This cross-frame passes the rear wing's lift into the fuselage of a 40 kg drone. Heights are from the floor, widths from the centre plane.

- The shell's inside is about 219 mm wide here, widest at 403. It runs from 254.5 at the belly to 481.5 at the back. A seam strip 30 mm wide and 0.4 mm thick lies along the middle of both.
- Two brackets hold the wing's sleeve, with tongues 6 mm thick and 20 mm high, at ±74 and height 427. Each lifts with 375 N at 3.8 g.
- Two rails, 3 mm thick and 20 mm high, end here at ±48 with their tops at 333. A floor 3 mm thick lies on them and butts on, from 333 to 336.
- Wing cables pass between 336 and 404, a fuel hose at height 301, 30 mm to the right.
- Dry but humid; 60 a year.

The load comes in at two points 31 mm from the flanks, so the frame needs a stiff bar there and little elsewhere. I cut it from 6 mm birch plywood by laser. That costs no tooling and gives the slots for all four tongues and rails in one pass.

It is a ring 14 mm deep inside the shell, with notches for the seam strips. A 34 mm high bar crosses it at the brackets. Where a slot pierces that bar, 7 mm of wood remains above and below. There 375 N × 31 mm = 11.6 N m meets a section modulus of about 915 mm³, which makes 13 MPa, well within birch plywood.

The bar's lower edge lies at 410, so the cables run under it. Below the floor the frame is solid, to close the end of the box that floor and belly form. If the solid part stopped at 333, level with the floor's underside, the floor's end would meet wood only over about 15 mm at each flank and be free over the 170 mm between. So it rises 3 mm further, to 336, and the floor is glued along its whole end. Apart from the rails' slots, only an 84 × 36 mm slot is left there, for the hose.

CAD program (FreeCAD, mm):

```python
"""Rear frame."""

import math

import FreeCAD as App
import Part
from FreeCAD import Vector

BOND = 0.1  # glue line
FACE, LINING, RESIN = 0.4, 0.3, 0.05  # outer cloth of 160 g/m2, inner cloth of 120 g/m2, and the epoxy between two layers
BODY_LAYUP = (FACE, 3, LINING)
BODY_WALL = sum(BODY_LAYUP) + 2 * RESIN
NOSE_Y = 20
TAIL_Y = 1750
NOSE_Z = 359
FUSELAGE = (
    (0, 0, NOSE_Z, NOSE_Z, NOSE_Z, 2, 2, 0),
    (40, 47, 307, 348, 394, 2, 2.1, 0),
    (200, 110, 259, 321, 446, 2, 2.5, 0),
    (500, 169, 205, 318, 521, 2.05, 2.9, 0.02),
    (890, 172, 223, 368, 532, 2.2, 3.3, 0.08),
    (1330, 120, 247, 401, 493, 2.3, 3.2, 0.1),
    (TAIL_Y - NOSE_Y, 86, 270, 405, 446, 2.8, 2.8, 0.06),
)
RIDGE = 0.03  # draft of back and belly from the centre plane
INCIDENCE = 3
REAR_EDGE = (1582, 410)  # y and z of the trailing edge
REAR_TUBE = (-190, 7)  # y and z of the wing tube in the panel
MORTISE_PLAY = 0.25
PLY = 3
THICK_PLY = 6
SEAM_STRIP = (30, 0.4)  # glass laminate behind the seam of the two halves
CHEEK_X = 74
CHEEK_REACH = 18
CHEEK_TENON = 20
FRAME_WIDTH = 18
TRAY_Z = 333
LONGERON_X = 48
LONGERON_HEIGHT = 20
STRIP_INSET = BODY_WALL + BOND + SEAM_STRIP[1]


def fair(rows):
    """A function of the root of the distance from the nose that runs smoothly (a natural cubic spline) through the rows."""
    knots = [math.sqrt(r[0]) for r in rows]
    steps = [b - a for a, b in zip(knots, knots[1:])]
    columns = list(zip(*rows))[1:]
    bends = [[0.0] * len(rows) for _ in columns]
    for v, m in zip(columns, bends):
        for _ in range(40):
            for i, (a, b) in enumerate(zip(steps, steps[1:]), 1):
                m[i] = (6 * ((v[i + 1] - v[i]) / b - (v[i] - v[i - 1]) / a) - a * m[i - 1] - b * m[i + 1]) / (2 * (a + b))

    def at(s):
        i = min(max(sum(k <= s for k in knots) - 1, 0), len(steps) - 1)
        t = (s - knots[i]) / steps[i]
        return [(1 - t) * v[i] + t * v[i + 1] - steps[i] ** 2 * t * (1 - t) * ((2 - t) * m[i] + (1 + t) * m[i + 1]) / 6 for v, m in zip(columns, bends)]

    return at


def station(rows, far, inset=0.0):
    """The row at that distance from the nose, on the surface that lies inset under the outside."""
    s = math.sqrt(far)
    at = fair(rows)
    half, belly, mid, back, *rest = at(s)
    rates = [(b - a) / (0.04 * s) for a, b in zip(at(s - 0.01), at(s + 0.01))]
    under = [inset * math.hypot(1, r) for r in rates]
    return half - under[0], belly + under[1], mid, back - under[3], *rest


def rim_point(row, angle, ridge=RIDGE):
    """x and z on a section: 0 is its left flank, 90 its back."""
    half, belly, mid, back, above, below, lean = row
    c, s = math.cos(math.radians(angle)), math.sin(math.radians(angle))
    high, n = (back - mid, above) if s > 0 else (mid - belly, below)
    r = (abs(c) ** n + abs(s) ** n) ** (-1 / n)
    return (half - lean * high * r * abs(s)) * r * c, mid + (high - ridge * half * r * abs(c)) * r * s


def spline(points):
    curve = Part.BSplineCurve()
    curve.interpolate(Points=points, Parameters=[float(i) for i in range(len(points))])
    return curve.toShape()


def body_section(y, inset):
    """The fuselage's cross-section as a plate, with z as its y."""
    row = station(FUSELAGE, y - NOSE_Y, inset)
    points = [Vector(*rim_point(row, 9 * j), 0) for j in range(41)]
    wire = Part.Wire([spline(points[k : k + 11]) for k in range(0, 40, 10)])
    return Part.Face(wire).extrude(Vector(0, 0, THICK_PLY))


def block(x, z, width, height):
    """A rectangular plate around that point."""
    return Part.makeBox(width, height, THICK_PLY, Vector(x - width / 2, z - height / 2, 0))


def slot(z, length, height):
    """A plate with round ends."""
    r = height / 2
    h = length / 2 - r
    a, b = Vector(-h, z - r, 0), Vector(h, z - r, 0)
    c, d = Vector(h, z + r, 0), Vector(-h, z + r, 0)
    wire = Part.Wire([
        Part.LineSegment(a, b).toShape(),
        Part.Arc(b, Vector(h + r, z, 0), c).toShape(),
        Part.LineSegment(c, d).toShape(),
        Part.Arc(d, Vector(-h - r, z, 0), a).toShape(),
    ])
    return Part.Face(wire).extrude(Vector(0, 0, THICK_PLY))


def tube_centre():
    place = App.Placement(Vector(0, *REAR_EDGE), App.Rotation(Vector(1, 0, 0), -INCIDENCE))
    return place.multVec(Vector(0, *REAR_TUBE))


def frame_y():
    """The front face of the wing's frame."""
    return tube_centre().y + CHEEK_REACH


def frame_blank(y):
    """The fuselage's section, relieved for the seam strips."""
    relief = block(0, 300, SEAM_STRIP[0] + 1, 600).cut(body_section(y, STRIP_INSET + BOND))
    return body_section(y, BODY_WALL + BOND).cut(relief)


def mortises(x, z, width, height):
    return [block(side * x, z, width + MORTISE_PLAY, height + BOND) for side in (-1, 1)]


def longeron_mortises(z):
    return mortises(LONGERON_X, z - LONGERON_HEIGHT / 2, PLY, LONGERON_HEIGHT)


y, z = frame_y() + THICK_PLY, tube_centre().z
floor = TRAY_Z + PLY  # the floor's whole end is glued to it

# A ring that is solid up to the floor's top, with a bar across for the cheeks
window = body_section(y, FRAME_WIDTH).cut([
    block(0, floor - 150, 400, 300),
    block(0, z, 400, CHEEK_TENON + 14),
])
former = frame_blank(y).cut(window)
former = former.cut(
    mortises(CHEEK_X, z, THICK_PLY, CHEEK_TENON)
    + longeron_mortises(TRAY_Z)
    + [slot(TRAY_Z - 32, 84, 36)]
)

result = former
Part.show(result)
```
